At the back of a 36 g flapping-wing aircraft, one piece must join three carbon tubes and carry the servo that pitches the tail. We build 10 a year.

The datum is the upper fuselage tube's axis at the piece's front face, on the centre plane. All tubes are 2.0 mm outside, come from ahead and can be cut to length. The lower one is 15.75 mm below; the wing spine is 19.3 mm above, measured 1.75 mm aft, and slopes down 2.2° going aft.

The servo's lug holes lie 17 mm aft, 4.25 and 23.65 mm below the datum. Its lugs bear on a plane 1.5 mm right of centre and take 1.4 mm tapping screws. Between the lugs its body is 16 mm high, from 5.95 to 21.95 mm below, and 8 mm long fore and aft. It must slide in from aft with its lead attached.

The tail puts up to 0.21 N and 18 mN m in pitch on the servo.

The loads are small: 18 N mm across lugs 19.4 mm apart is about 0.9 N at each screw. Low mass and correct positions matter more. Powder-printed PA12 makes the sockets and servo arms in one piece, without tooling or supports.

The upright is a 1.2 mm web that tapers from 5.5 to 3.5 mm wide. Three 3.8 mm bosses hold blind sockets, 2.2 mm across and 3.5 mm deep. The tubes stop on the floors, and the 0.2 mm of room takes adhesive and the spine's slope.

Two separate fingers reach aft, open at the end so that the servo slides between them. They are 3 mm thick and taper from 4 to 1.8 mm deep. Their round tips have 1.1 mm pilot holes and clear the servo's body by 0.2 mm. A rib, 2.5 mm deep from the front face, joins their roots.

CAD program (build123d, mm):

```python
"""Tail post. Ends the fuselage rods and the spine. The pitch servo slides between its two fingers from aft.

In the solid, x runs to the right, y up and z aft from the front face. The origin is at the height of the wing pivots, 32.05 mm above the upper fuselage tube's axis.
POST_X, PITCH_Z and the like count on the aircraft's axes: x aft from the nose, y to the right and z up from the wing pivots.
The sizes of wings, gears and nose plates serve only to place the tubes.
"""

import math
from build123d import *

PIVOT_Y = 15
PIVOT_HEIGHT = 100
CRANK_R = 9.8
ROD_CENTRES = 45
MID_STROKE_Z = -2.8  # gives 40 degrees up and 25 down
SLIDER_LOW, SLIDER_HIGH = MID_STROKE_Z - CRANK_R, MID_STROKE_Z + CRANK_R
CRANK_Z = MID_STROKE_Z - ROD_CENTRES
CRANK_ANGLE = -110
CRANK_PIN_Y = CRANK_R * math.cos(math.radians(CRANK_ANGLE))
CRANK_PIN_Z = CRANK_Z + CRANK_R * math.sin(math.radians(CRANK_ANGLE))
ROD_LEAN = math.degrees(math.asin(CRANK_PIN_Y / ROD_CENTRES))
SLIDER_Z = CRANK_PIN_Z + ROD_CENTRES * math.cos(math.radians(ROD_LEAN))
WING_ANGLE, WING_UP, WING_DOWN = (math.degrees(math.atan(-z / PIVOT_Y)) for z in (SLIDER_Z, SLIDER_LOW, SLIDER_HIGH))
LEAD_IN = 0.3
PRINT_GAP, PRINT_WALL = 0.2, 0.8
MODULE = 0.5
PINION_TEETH = 9
CRANK_TEETH = 54
COMPOUND_Z = CRANK_Z + MODULE * (PINION_TEETH + CRANK_TEETH) / 2
FRONT_T, MIDDLE_T, REAR_T = 1, 1.5, 0.8  # the middle plate carries axles, motor and slider
FRONT_BAY, REAR_BAY = 18.9, 13.5
MIDDLE_X = FRONT_T + FRONT_BAY
MIDDLE_BACK = MIDDLE_X + MIDDLE_T
REAR_X = MIDDLE_BACK + REAR_BAY
INSIDE_R = 1.2
PIVOT_L = 12.2
THIN_ROD_D = 1.5
BOOM_D = 2
SPINE_D = 2
POST_X, POST_T, POST_TOP_W, POST_FOOT_W, POST_FOOT_Z = 173, 1.2, 5.5, 3.5, -56
SOCKET_BOSS_D, POST_SOCKET = 3.8, 3.5  # blind, for the rods and the spine to stop in
ROOT_X = FRONT_T + PIVOT_L / 2  # middle of the roots, the spars and the connecting rod
SPAR_RISE = 2.7
CLOTH_T = 0.06
WASH = 1.7  # the cloth falls this many degrees from spar to spine
CLOTH_Z = THIN_ROD_D / 2
ROOT_CHORD = 164
SERVO_L = 16
SERVO_W = 8
SERVO_MID = (SERVO_L - SERVO_W) / 2  # from the output axis
LUG_PITCH = 19.4
LUG_HOLES = [(SERVO_MID + way * LUG_PITCH / 2, 0) for way in (-1, 1)]
SCREW_PILOT = 1.1
PITCH_X, PITCH_Z = 190, -42
MOUNT_T, MOUNT_FINGER, MOUNT_RIB, MOUNT_BEAM, FINGER_ROOT = 3, 3, 2.5, 1.8, 4  # of the fingers that carry the servos


def polar(r, degrees):
    return r * math.cos(math.radians(degrees)), r * math.sin(math.radians(degrees))


def teardrop_sketch(big_d, small_d, length, turn=0):
    """Two circles, on the origin and along x, with their tangents."""
    lean = math.degrees(math.acos((big_d - small_d) / 2 / length))
    a, b = Vector(*polar(big_d / 2, lean)), Vector(length, 0) + Vector(*polar(small_d / 2, lean))
    with BuildSketch() as sketch:
        with BuildLine():
            Line(a, b)
            ThreePointArc(b, (length + small_d / 2, 0), (b.X, -b.Y))
            Line((b.X, -b.Y), (a.X, -a.Y))
            ThreePointArc((a.X, -a.Y), (-big_d / 2, 0), a)
        make_face()
    return sketch.sketch.rotate(Axis.Z, turn)


ON_BASE = (Align.CENTER, Align.CENTER, Align.MIN)


def point(x, y, z):
    return Vector(x, y, z + PIVOT_HEIGHT)


def wing_place(side):
    """On the spar's axis beside the pivot: x along the cloth's chord, z out of its top. side: 1 right, -1 left."""
    return Pos(point(ROOT_X, side * PIVOT_Y, 0)) * Rot(side * WING_ANGLE, 0, 0) * Pos(0, 0, SPAR_RISE) * Rot(0, WASH, 0)


def spine_point(x):
    """In the right membrane's coordinates: the spine's axis, which lies on the cloth in the plane of symmetry."""
    plane, z = Plane(wing_place(1)), CLOTH_Z + CLOTH_T + SPINE_D / 2
    return Vector(x, -(plane.origin.Y + x * plane.x_dir.Y + z * plane.z_dir.Y) / plane.y_dir.Y, z)


def spine_z(x):
    """The spine's height at a station of the fuselage."""
    a, b = (Plane(wing_place(1)).from_local_coords(spine_point(chord)) for chord in (0, ROOT_CHORD))
    return a.Z + (b.Z - a.Z) * (x - a.X) / (b.X - a.X) - PIVOT_HEIGHT


SPINE_FRONT_Z, SPINE_REAR_Z = (round(spine_z(x), 2) for x in (REAR_X + REAR_T / 2, POST_X + POST_SOCKET / 2))
AXLE_HOLES = [(0, COMPOUND_Z), (0, CRANK_Z)]

reach, lugs = PITCH_X - POST_X, [PITCH_Z - x for x, _ in LUG_HOLES]
sockets = [*AXLE_HOLES, (0, SPINE_REAR_Z)]
with BuildPart() as post:
    with BuildSketch():
        with Locations((0, SPINE_REAR_Z)):
            add(teardrop_sketch(POST_TOP_W, POST_FOOT_W, SPINE_REAR_Z - POST_FOOT_Z, -90))
    extrude(amount=POST_T)
    with BuildSketch(Plane.ZY) as side:
        with Locations((0, lugs[1])):
            Rectangle(MOUNT_RIB, COMPOUND_Z - lugs[1], align=(Align.MIN, Align.MIN))
        with Locations(*[(0, z) for z in lugs]):
            Polygon((0, -FINGER_ROOT / 2), (reach, -MOUNT_BEAM / 2), (reach, MOUNT_BEAM / 2), (0, FINGER_ROOT / 2), align=None)
        with Locations(*[(reach, z) for z in lugs]):
            Circle(MOUNT_FINGER / 2)
        fillet(side.vertices().filter_by_position(Axis.X, MOUNT_RIB, reach - MOUNT_FINGER / 4).filter_by_position(Axis.Y, lugs[1], lugs[0]), INSIDE_R)
        with Locations(*[(reach, z) for z in lugs]):
            Circle(SCREW_PILOT / 2, mode=Mode.SUBTRACT)
    extrude(amount=MOUNT_T / 2, both=True)
    with Locations(*sockets):
        Cylinder(SOCKET_BOSS_D / 2, POST_SOCKET + PRINT_WALL, align=ON_BASE)
    with Locations(*[Plane((*socket, 0), z_dir=(0, 0, -1)) for socket in sockets]):
        CounterSinkHole((BOOM_D + PRINT_GAP) / 2, (BOOM_D + PRINT_GAP) / 2 + LEAD_IN, POST_SOCKET, counter_sink_angle=90)

result = post.part
```
